A pipe for a drone's spray bar, between the bar's centre and a nozzle. 2,400 are needed a year, and fitters shouldn't have to sort left from right.

Both neighbours offer the same connection, facing each other on one axis:
- collars 16 mm across, 94 mm apart
- from each collar a spigot, 11.3 mm across and 17.5 mm long, tapering by 0.5 degrees a side, with an O-ring 11 × 2 against the collar
- a lug for an M3 screw, 4 mm behind the collar's face and 11.5 mm below the axis. The lug fills one side of the upright middle plane; at the other end it fills the opposite side.

The pipe carries 1 L/min of pesticide or fertiliser. It must hold 7 bar without leaking or coming off, and keep the nozzle from turning.

The ends decide this part. Each has a groove 14.3 mm across and 2.8 mm long, open at the mouth, which squeezes the 2 mm O-ring to 1.5 mm. Behind it a guide follows the spigot's taper with 0.05 mm of play a side, so the spigot carries the bending and the O-ring only seals. Put the O-ring into the groove before joining the parts. On the spigot it would stand 15.3 mm across, and the mouth, which opens to only 14.8 mm, could nick it. The spigot's tip is chamfered to 10 mm and slides through the ring.

Glass-filled nylon is moulded round two cores that meet in the middle. Every step widens toward its mouth, so the cores draw straight out, and no parting line crosses a seal.

At the sockets the outside is 18 mm, which leaves 1.85 mm round the groove. At 7 bar the hoop stress is 0.7 × 14.3 / (2 × 1.85) = 2.7 MPa. Between them a 15 mm pipe is enough.

Pressure pushes each joint apart with 112 N. A keel under each socket runs on as a 3 mm tab for the M3 screw, which also stops rotation. The tabs lie on opposite sides, so the arm fits either way round.

The model, in CadQuery:

```python
"""Spray arm."""

import math
import cadquery as cq

BAR_HALF = 132
BAR_D = 15
BAR_BORE = 10
BAR_SCREW = (15, -11.5)
JOINT_AT = 19
BAR_SOCKET_D = 18
BAR_SOCKET = 25
BAR_SPIGOT = 11.3
BAR_PLAY = 0.05
BAR_DRAFT = 0.5
GLAND_D = 14.3
GLAND_L = 2.8
TAB_T = 3
TAB_HALF = 3.4
TAB_END = 3.7
TAB_HOLE = 3.1


def lathe(half):
    """Revolves corners (radius, height) and their mirror image about the Y axis."""
    other = [(r, -h) for r, h in reversed(half) if h]
    return cq.Workplane("XY").polyline(half + other).close().revolve(360, (0, 0, 0), (0, 1, 0))


PIPE_HALF = BAR_HALF / 2 - JOINT_AT


def spigot_r(run):
    """So far from its collar; it has its full size under the O-ring."""
    return BAR_SPIGOT / 2 - (run - GLAND_L / 2) * math.tan(math.radians(BAR_DRAFT))


def spray_arm_core():
    """From the arm's middle to one mouth: bore, guide and gland."""
    def guide(run):
        return spigot_r(run) + BAR_PLAY, PIPE_HALF - run

    return [
        (BAR_BORE / 2 - 0.2, 0),
        (BAR_BORE / 2, PIPE_HALF - BAR_SOCKET - 1),
        guide(BAR_SOCKET - 2),
        guide(GLAND_L),
        (GLAND_D / 2 - 0.02, PIPE_HALF - GLAND_L),
        (GLAND_D / 2 + 0.02, PIPE_HALF - 0.4),
        (GLAND_D / 2 + 0.25, PIPE_HALF),
        (0, PIPE_HALF),
    ]


def make_spray_arm():
    """About its middle. Its ends are alike, and each has a keel that runs on as the tab for a screw."""
    root, eye, z = PIPE_HALF - BAR_SOCKET, BAR_HALF / 2 - BAR_SCREW[0], BAR_SCREW[1]

    pipe = (
        lathe([(BAR_D / 2, root - 1), (BAR_SOCKET_D / 2, root), (BAR_SOCKET_D / 2, PIPE_HALF), (0, PIPE_HALF)])
        .edges("%CIRCLE")
        .filter(lambda e: abs(abs(e.Center().y) - root) < 0.01)
        .fillet(1)
    )

    # Drawn in (z, y); its top edge is buried in the socket's wall
    outline = (
        cq.Sketch()
        .polygon([
            (z + TAB_HALF, root),
            (z + TAB_HALF, eye + TAB_END),
            (z - TAB_HALF, eye + TAB_END),
            (z - 1.5, root),
            (z + TAB_HALF, root),
        ])
        .vertices("<Y exc >X")
        .fillet(1.5)
        .reset()
        .vertices(">Y")
        .fillet(3)
        .reset()
    )
    keel = (
        cq.Workplane("ZY")
        .placeSketch(outline)
        .extrude(TAB_T, taper=1)
        .cut(cq.Workplane("ZY").moveTo(z, eye).circle(TAB_HOLE / 2).extrude(TAB_T))
    )

    return (
        pipe
        .union(keel)
        .union(keel.rotate((0, 0, 0), (0, 0, 1), 180))
        .cut(lathe(spray_arm_core()))
    )


result = make_spray_arm()
```
